This part joins a small servo motor to a belt case and lets the belt be fitted and tightened. The datum is the motor's axis in its nominal place, x pointing away from the driven pulley, whose axis is 113.4 mm off.

The motor has a 60 mm square frame, a 50 mm spigot 3 mm high, and four holes for M5 screws on a 70 mm circle at 45°, to be driven from the motor's side. The case has a flat face with M5 threads at (−20, ±38) and (6, ±38), and a 54 mm opening round the datum for the pulley, which must stay covered. The face ends at x = −37, against a barrel, and is round elsewhere, with a radius of 47 mm.

The motor must move 4 mm each way along x. The belt pulls with 113 N at peak, besides its tension. The motor weighs 1.7 kg. 300 a year.

The motor's screws come from its own side, so their threads must be in this plate. At 6.35 mm thick, it holds all of the 5.5 mm that an M5 × 12 screw reaches past the motor's 6.5 mm flange, which is nearly seven turns, and the plate stays flat under the motor. S235 will do.

Four slots, 5.5 mm wide, let the plate slide 8 mm in all: inward to slip the belt on, outward to tighten it. Their screws stand 38 mm off the centre line, so washers and heads clear the 60 mm motor frame.

The outline follows the case, with a 46 mm radius on the free side and a straight edge at x = −32. Slid fully in, that edge is at −36 and clears the barrel. Slid fully out, it is at −28 and still covers the 27 mm radius of the opening. A 50.5 mm hole takes the motor's spigot.

Laser cutting makes the outline, hole and slots. The threads are tapped, and the plate is tumbled and painted.

The part in CadQuery (millimetres):

```python
"""J4 motor plate."""

import cadquery as cq

HEAVY = 6.35
CLEARANCE = {3: 3.4, 4: 4.5, 5: 5.5, 6: 6.6, 8: 9, 10: 11, 12: 13.5, 16: 17.5}

SERVO_SPIGOT, SERVO_PCD, SERVO_SCREW = 50, 70, 5
J4_PLATE_R, J4_PLATE_EDGE, J4_MOTOR_TRAVEL, J4_PLATE_SCREWS = 46, -32, 8, ((26, 76), (-7, 0))  # about the motor, x away from J4
MOTOR_PLATE_T = HEAVY


def lobe_plate(edge, corner=10):
    """The outline of a plate on the J4 belt case: round like the case, and straight toward the barrel."""
    return (
        cq.Workplane("XY")
        .moveTo(0, J4_PLATE_R)
        .lineTo(edge + corner, J4_PLATE_R)
        .tangentArcPoint((edge, J4_PLATE_R - corner), relative=False)
        .lineTo(edge, -J4_PLATE_R + corner)
        .tangentArcPoint((edge + corner, -J4_PLATE_R), relative=False)
        .lineTo(0, -J4_PLATE_R)
        .threePointArc((J4_PLATE_R, 0), (0, J4_PLATE_R))
        .close()
    )


def j4_plate_blank():
    """The slots let the J4 motor slide in to take its belt, and out to tension it"""
    size, at = J4_PLATE_SCREWS
    slots = (
        cq.Workplane("XY", origin=(*at, 0))
        .rarray(*size, 2, 2)
        .slot2D(J4_MOTOR_TRAVEL + CLEARANCE[5], CLEARANCE[5])
        .extrude(MOTOR_PLATE_T)
    )
    bore = cq.Workplane("XY").circle((SERVO_SPIGOT + 0.5) / 2).extrude(MOTOR_PLATE_T)
    return lobe_plate(J4_PLATE_EDGE).extrude(MOTOR_PLATE_T).cut(bore).cut(slots)


motor_plate_threads = (
    cq.Workplane("XY")
    .polarArray(SERVO_PCD / 2, 45, 360, 4)
    .circle(SERVO_SCREW / 2)
    .extrude(MOTOR_PLATE_T)
)

result = j4_plate_blank().cut(motor_plate_threads)
```
